Behind the front covers of a panelboard, the line terminals of an 800 A feeder breaker stay live when it is off, and those of the 1200 A main are live while it is on. Hot arc gas leaves the case beside them. Design a shield that covers the terminals and keeps each pole's gas apart until at least 20 mm beyond the case. It should also keep gas from the rows above and below.

Measure x from the line of terminal bolts toward the load end, y from the middle pole, z from the breaker's back.

- Bolts: M12, at y 0 and ±69.85, under 27 mm holes in the case's front shoulder at z 134.
- Case: 209 mm wide, line end at x -27.
- Slots between poles: y ±34.9, from x -27 to 19; 5.5 mm wide at the front, 4.5 mm at z 78, wider again behind.
- Steel row cover: back face at z 137.
- Insulating plate: just behind z 0.

With the row cover off, it must lift out forward without tools. Build rate: 8,000 a year.

Live bolts and arc gas call for an insulator that withstands heat, so I press the shield from glass-filled polyester (BMC) in one piece.

A roof of 208 x 69 mm lies on the case's shoulder. It is 2.8 mm thick in a 3 mm space, so the row cover holds it in with 0.2 mm to spare and it needs no screws. Three plugs under it, 26.5 mm across and 3 mm deep, enter the holes over the bolts and locate the shield.

Two barriers hang from the roof in the slots between the poles. They run from the bolt line to 25 mm beyond the case and down to 1 mm above the breaker's back, so gas has little room to cross. Two shorter ones outside the case shut off the rows above and below.

The barriers are 133 mm tall and must leave the mould, so they taper 0.5° a side, from 4.9 mm at the roof to 2.6 mm at the foot. That also lets them drop easily into the slots.

CAD program (CadQuery, mm):

```python
"""Large terminal shield. Plugs the holes over the line terminals and parts the poles' arc gas; the row cover keeps it in."""

from math import radians, tan
import cadquery as cq

INCH = 25.4
MODULE = 1.375 * INCH
DRAFT = 0.5
SIDES = (-1, 1)
TRIP_BAR = (25, 18)
SHOULDER = 6

# The large three-pole breaker: X from line to load end with 0 at the handle, Z from its back
k = 1.5
pitch = 2 * MODULE
width = 209
depth = 140
ends = (-205, 201)
axis = 51
terminal = -178
bolt = 12
poles = (pitch, 0, -pitch)
walls = [s * pitch / 2 for s in SIDES]
parting = axis + TRIP_BAR[1] * k

BARRIER_SLOT = 4.5
BARRIER_REACH = 25
BARRIER_ROOF = 2.8

shoulder, tip, edge = depth - SHOULDER, ends[0] - BARRIER_REACH, terminal + bolt + 4
fin = BARRIER_SLOT - 0.6 + 2 * (shoulder - parting) * tan(radians(DRAFT))

# Roof over the terminals
roof_profile = cq.Sketch().rect(edge - tip + 1, width - 1).vertices().fillet(1)
roof = (
    cq.Workplane("XY", origin=((tip - 1 + edge) / 2, 0, shoulder))
    .placeSketch(roof_profile)
    .extrude(BARRIER_ROOF, taper=DRAFT)
)

# Fins and plugs hang from the roof's underside
underside = cq.Plane(origin=(0, 0, shoulder), xDir=(1, 0, 0), normal=(0, 0, -1))

inner_fins = (
    cq.Workplane(underside)
    .pushPoints([((tip + terminal) / 2, y) for y in walls])
    .rect(terminal - tip, fin)
    .extrude(shoulder - 1, taper=DRAFT)
)

outer_end = ends[0] - 0.5
outer_fins = (
    cq.Workplane(underside)
    .pushPoints([((tip + outer_end) / 2, s * ((width - fin) / 2 - 1.5)) for s in SIDES])
    .rect(outer_end - tip, fin)
    .extrude(shoulder - 1, taper=DRAFT)
)

plugs = (
    cq.Workplane(underside)
    .pushPoints([(terminal, y) for y in poles])
    .circle(bolt + 1.25 + 3 * tan(radians(DRAFT)))
    .extrude(3, taper=DRAFT)
)

result = roof.union(inner_fins).union(outer_fins).union(plugs)
```
